This is the wearing surface between a steel ball and an aluminium socket at the end of a robot's rod. Depths are measured from the ball's centre into the socket.

- Ball: 26 mm, hardened and ground
- Socket: 33 mm bore down to 7 mm, then 26 mm bore down to 12.3 mm, then 17 mm down to 14.5 mm; its mouth lies 2 mm on the open side of the centre
- Rod force up to 1,900 N, square to the socket's axis and reversing
- A spring holds the ball in with 155 N; the rod's force must not drive it out
- Swings up to 41°, 30 cycles a minute, no grease
- Must stay in the socket when the ball is pulled out, yet be renewable
- 2,400 a year

No grease and steady swinging call for a plastic that slides on steel, so the liner is acetal with PTFE. The side of the cup offers about 300 mm² to the rod's force: 1,900/300 = 6.3 MPa.

If the cup ended at the ball's middle, that force would work on its rim and could wedge the ball out. The seat therefore runs on 2 mm as a plain cylinder, whose wall stands square to the force.

Outside, the liner is 33.08 mm, a 0.08 mm press fit that holds it when the joint is pulled apart. Pressing closes the seat by about as much, so it is turned to 26.18 mm and ends with 0.1 mm of play. It rests on the socket's step 7 mm down. A 14 mm hole in its bottom lets the ball's end through. Turning seat and press fit in one chucking keeps the wall even.

The part in CadQuery (millimetres):

```python
"""Liner. Acetal with 20% PTFE, which runs dry at a friction of 0.1; z = 0 is the ball's centre, and z points out of the socket"""

import cadquery as cq

LEAD_IN = 0.5
BALL_D = 26
CUP_LIP = 2  # the cup runs on past the ball's equator as a cylinder, which takes the rod's force without pushing the socket off
LINER_D, LINER_PRESS, LINER_RUN = 33, 0.08, 0.09  # the seat is turned wide, as pressing closes it to a running fit; the ball keeps the liner on its shoulder
SEAT_STEPS = [(LINER_D, 7), (26, 12.3), (17, 14.5)]  # across, deep

LINER_PROFILE = [(SEAT_STEPS[1][0] / 2 - 0.1, 0.3 - SEAT_STEPS[1][1]), (SEAT_STEPS[1][0] / 2 - 0.1, -SEAT_STEPS[0][1]),
                 ((LINER_D + LINER_PRESS) / 2 - LEAD_IN, -SEAT_STEPS[0][1]), ((LINER_D + LINER_PRESS) / 2, LEAD_IN - SEAT_STEPS[0][1]), ((LINER_D + LINER_PRESS) / 2, CUP_LIP)]
LINER_HOLE = 14

liner = (
    cq.Workplane("XZ")
    .polyline([(LINER_HOLE / 2, LINER_PROFILE[0][1]), *LINER_PROFILE, (LINER_HOLE / 2, CUP_LIP)])
    .close()
    .revolve(360, (0, 0), (0, 1))
    .cut(cq.Workplane("XY").circle(BALL_D / 2 + LINER_RUN).extrude(CUP_LIP))
    .cut(cq.Workplane("XY").sphere(BALL_D / 2 + LINER_RUN, angle1=-90, angle2=0))
    .faces(">Z")
    .edges(cq.selectors.RadiusNthSelector(0))
    .chamfer(0.3)
)

result = liner
```
